This plate, at most 26 g, is the deck of a small four-rotor aircraft for dry weather, 300 a year; each motor lifts it with 4 N, 125 mm from the centre on the diagonals, through M3 screws 16 mm apart along the arm and 14 to 19 mm across it, or six M2 on a 24 mm circle, round an 8 mm shaft clip. Eight upright 1.5 mm ribs stand below, on lines that start 37 mm out on the x and y axes and lean 55° to either side; along each line, tabs at 25.5–31.5 and 52.5–60.5 mm grip the plate between them, and a hook at 79.5–85.5 mm slides 3 mm outward to seat. Boards on 45 and 30.5 mm M3 squares fit in two directions 45° apart, four posts use the 45 mm holes on the axes, and a 30 mm wide battery is strapped flat underneath, its leads passing up.

At 1.5 mm in PA6-GF30 the plate weighs about 23 g; 2 mm would make 31 g. It is milled from sheet as an open web, with material only where forces run: 3 mm spokes and side strips, 3.5 mm braces, and 5.5 mm bars over the ribs.

The rib slots are 1.6 mm wide. The two ends that the tabs grip are square, with reliefs 3.2 mm across that leave 1.15 mm of bar on each side. They stand 21.08 mm apart for tabs 21 mm apart, so the joint closes tight. The hook's slot is 10.2 mm long over its round ends, to let it slide. Chamfers of 0.5 mm underneath guide the tabs in.

Pads 31.5 mm across leave 2.65 mm outside the M2 holes. Countersinks 1 mm deep sink the posts' screws, so the battery lies flat. Strap slots of 21 × 4.5 mm flank an oval 18.5 mm wide for the leads; if the battery covers it, they rise through the windows round the hub.

CAD program (CadQuery, mm):

```python
"""Main plate."""

import math
import cadquery as cq

SHEET = 1.5                 # every plate and rib is routed from this one thickness
SLOT_W = SHEET + 0.1        # slots and hook throats; SHEET is set to each lot as measured
GRIP = 0.04                 # interference at each face that locates a rib: 0.08 in all between its inner and middle tabs
PLAY = 0.15                 # at faces that must not bear
RELIEF_R = 0.8              # reliefs and inside corners take a 1.5 mm cutter
LEAD_IN = 0.5               # chamfer on tabs and on the mouths of their slots
MOUTH_W = SLOT_W + 2 * LEAD_IN
M2_HOLE, M3_HOLE = 2.2, 3.2  # ISO 273 fine
M3_SLOT = 3.4               # ISO 273 medium
ARM = 125                   # centre to motor axis
PAD_D, PAD_BLEND = 31.5, 6
WAIST, SIDE_R = 67.3, 122   # centre to the hollow of a side, and its radius
WEB_W = 3                   # side strips and spokes
BAR_W = 5.5                 # the bars that the ribs stand under
BAR_ROOT = 37               # two bars meet here, midway between two arms
BAR_ANGLE = 55              # from there to the pad, closing on the arm by 10 degrees
BRACE_CENTRE, BRACE_R, BRACE_W = (-13, 46), 65.8, 3.5  # the curved brace from bar to spoke
WINDOW_END_SPOKE, WINDOW_END_BAR = 108.5, 75           # where the outer window ends, along each
NOOK_R, CORNER_R, SWEEP_R = 1.5, 2.4, 4                # window corners, from the tightest to the widest
HUB_R = 24.5
BOSS_R = 3.5                # round a hole in a spoke
OVAL_W, OVAL_R, OVAL_END_R = 18.5, 34, 7    # opening for the leads: width, flanks, ends
STRAP_X, STRAP_L, STRAP_W = 15, 21, 4.5     # slots for a battery strap up to 20 wide; the pack lies flat under the hub
BOARD_PITCH = 45            # flight controller pattern 45 x 45, M3; the posts use it too
SMALL_BOARD_PITCH = 30.5    # flight controller pattern 30.5 x 30.5, M3
BOARD_R = BOARD_PITCH / math.sqrt(2)
SMALL_BOARD_R = SMALL_BOARD_PITCH / math.sqrt(2)
SHAFT_HOLE = 8.4            # clears the shaft's end and its clip
MOTOR_PITCH = 16
MOTOR_SLOT_IN, MOTOR_SLOT_OUT = 14, 19
FLANGE_PCD = 24
RIB_AT = 56.5               # the middle tab, along the bar from its root
TAB_L = 8
OUTER_BACK, OUTER_SEAT = 23, 29             # outer hook: the pad's lift hangs on it, and the rib swings about its seat
HOOK_NOSE = 3               # its reach over the plate; the slot is as much longer behind it
INNER_BACK, INNER_SEAT = -31, -25           # inner tab: its arrow head keeps the rib's inner end against the plate
FLUSH_HEAD_D, FLUSH_RIM = 5, 0.1            # the lower screws have small countersunk heads, flush in the battery's seat
SINK_D = FLUSH_HEAD_D + 2 * FLUSH_RIM       # 90 degrees, two thirds of the sheet deep
PADS = [cq.Location((0, 0, 0), (0, 0, turn)) * cq.Location((ARM, 0, 0)) for turn in range(45, 360, 90)]
BARS = [
    cq.Location((0, 0, 0), (0, 0, turn)) * cq.Location((BAR_ROOT, 0, 0), (0, 0, side * BAR_ANGLE)) * cq.Location((RIB_AT, 0, 0))
    for turn in range(0, 360, 90) for side in (1, -1)
]
INNER_SLOT = (INNER_BACK - RELIEF_R, INNER_SEAT - GRIP)
MIDDLE_SLOT = (GRIP - TAB_L / 2, TAB_L / 2 + RELIEF_R)
OUTER_SLOT = (OUTER_BACK - HOOK_NOSE - PLAY, OUTER_SEAT)
PLATE_SLOTS = (INNER_SLOT, MIDDLE_SLOT, OUTER_SLOT)


def polar(length, angle, start=(0, 0)):
    """The point at that length and angle from start."""
    return start[0] + length * math.cos(math.radians(angle)), start[1] + length * math.sin(math.radians(angle))


def on_pads(*points):
    """These points of a motor pad, on all four pads."""
    return [at * cq.Location((x, y, 0)) for at in PADS for x, y in points]


def tab_slot(start, end, square=()):
    """A slot along x for a tab that reaches from start to end. The ends listed in square have a T-bone relief; round ends meet the tab's corners."""
    round_inset = math.sqrt(SLOT_W ** 2 - SHEET ** 2) / 2
    first, last = (x + way * (RELIEF_R if x in square else round_inset) for x, way in ((start, 1), (end, -1)))
    slot = cq.Sketch().push([((first + last) / 2, 0)]).rect(last - first, SLOT_W).reset()
    for x, centre in ((start, first), (end, last)):
        slot = slot.push([(centre, 0)])
        if x in square:
            slot = slot.slot(SLOT_W, 2 * RELIEF_R, angle=90)
        else:
            slot = slot.circle(SLOT_W / 2)
        slot = slot.reset()
    return slot.clean()


def arm_cell():
    """The room between the first arm's spoke and its bar, from the centre to the pad."""
    root = (BAR_ROOT, 0)
    return (
        cq.Sketch()
        .polygon([(0, 0), root, polar(WINDOW_END_BAR, BAR_ANGLE, root), polar(WINDOW_END_SPOKE, 45), (0, 0)])
        .rect(2 * ARM, WEB_W, mode="s")
        .rect(2 * ARM, WEB_W, angle=45, mode="s")
        .push(BARS[:1]).rect(2 * ARM, BAR_W, mode="s").reset()
    )


def inner_window():
    """The petal between hub and brace."""
    return (
        arm_cell()
        .push([BRACE_CENTRE]).circle(BRACE_R, mode="i").reset()
        .circle(HUB_R, mode="s")
        .push([polar(BOARD_R, 0), polar(BOARD_R, 45)]).circle(BOSS_R, mode="s").reset()
        .clean()
        .vertices().fillet(NOOK_R).reset()
    )


def outer_window():
    """The long window between brace and pad."""
    return (
        arm_cell()
        .push([BRACE_CENTRE]).circle(BRACE_R + BRACE_W, mode="s").reset()
        .clean()
        .vertices("not >X").fillet(CORNER_R).reset()
        .vertices(">X").fillet(SWEEP_R).reset()
    )


def side_window():
    """The triangle between two bars and the side strip."""
    root = (BAR_ROOT, 0)
    return (
        cq.Sketch()
        .polygon([root, polar(WINDOW_END_BAR, -BAR_ANGLE, root), polar(WINDOW_END_BAR, BAR_ANGLE, root), root])
        .push(BARS[:2]).rect(2 * ARM, BAR_W, mode="s").reset()
        .push([(WAIST + SIDE_R, 0)]).circle(SIDE_R + WEB_W, mode="s").reset()
        .clean()
        .vertices("not <X").fillet(CORNER_R).reset()
        .vertices("<X").fillet(SWEEP_R).reset()
    )


def hub_oval():
    """The opening that the battery's leads come up through."""
    return (
        cq.Sketch()
        .push([(OVAL_R - OVAL_W / 2, 0)]).circle(OVAL_R).reset()
        .push([(OVAL_W / 2 - OVAL_R, 0)]).circle(OVAL_R, mode="i").reset()
        .clean()
        .vertices(">Y or <Y").fillet(OVAL_END_R).reset()
    )


star = (
    cq.Sketch()
    .circle(ARM)
    .parray(WAIST + SIDE_R, 0, 360, 4).circle(SIDE_R, mode="s").reset()
    .push(PADS).circle(PAD_D / 2).reset()
    .clean()
    .vertices().filter(lambda v: v.Center().Length < ARM).fillet(PAD_BLEND).reset()
)
plate = cq.Workplane("XY").placeSketch(star).extrude(SHEET)

# windows of the web
windows = (
    cq.Workplane("XY")
    .placeSketch(inner_window(), outer_window()).extrude(SHEET)
    .mirror("XZ", union=True)
    .union(cq.Workplane("XY").placeSketch(side_window()).extrude(SHEET))
)
for turn in range(0, 360, 90):
    plate = plate.cut(windows.rotate((0, 0, 0), (0, 0, 1), turn))

# hub: lead opening and strap slots
plate = (
    plate
    .cut(cq.Workplane("XY").placeSketch(hub_oval()).extrude(SHEET))
    .pushPoints([(-STRAP_X, 0), (STRAP_X, 0)]).slot2D(STRAP_L, STRAP_W, 90).cutBlind(SHEET)
)

# three slots for each rib: inner tab, middle tab, outer hook
rib_slots = (
    tab_slot(*INNER_SLOT, square=INNER_SLOT[1:]),
    tab_slot(*MIDDLE_SLOT, square=MIDDLE_SLOT[:1]),
    tab_slot(*OUTER_SLOT),
)
plate = plate.cut(
    cq.Workplane("XY").placeSketch(*[slot.moved(at) for at in BARS for slot in rib_slots]).extrude(SHEET)
)

# their mouths, on the underside; the chamfer runs out before the ends, which stay square
for start, end in PLATE_SLOTS:
    plate = (
        plate
        .pushPoints([at * cq.Location(((start + end) / 2, 0, 0)) for at in BARS])
        .slot2D(end - start - 2 * PLAY, MOUTH_W)
        .cutBlind(SHEET / 2, taper=45)
    )

# motor pads
slot_at = (MOTOR_SLOT_IN + MOTOR_SLOT_OUT) / 4
plate = (
    plate
    .pushPoints(PADS).circle(SHAFT_HOLE / 2).cutBlind(SHEET)
    .pushPoints(on_pads((-MOTOR_PITCH / 2, 0), (MOTOR_PITCH / 2, 0))).circle(M3_HOLE / 2).cutBlind(SHEET)
    .pushPoints(on_pads((0, -slot_at), (0, slot_at)))
    .slot2D((MOTOR_SLOT_OUT - MOTOR_SLOT_IN) / 2 + M3_SLOT, M3_SLOT, 90).cutBlind(SHEET)
    .pushPoints(on_pads(*[polar(FLANGE_PCD / 2, angle) for angle in range(0, 360, 60)]))
    .circle(M2_HOLE / 2).cutBlind(SHEET)
)

for radius in (BOARD_R, SMALL_BOARD_R):  # each board pattern twice, for X and for plus flight
    plate = plate.polarArray(radius, 0, 360, 8).circle(M3_HOLE / 2).cutBlind(SHEET)

# the posts' screws sink into the underside
plate = (
    plate.faces("<Z").workplane(origin=(0, 0, 0))
    .polarArray(BOARD_R, 0, 360, 4).cskHole(M3_HOLE, SINK_D, 90)
)

result = plate
```
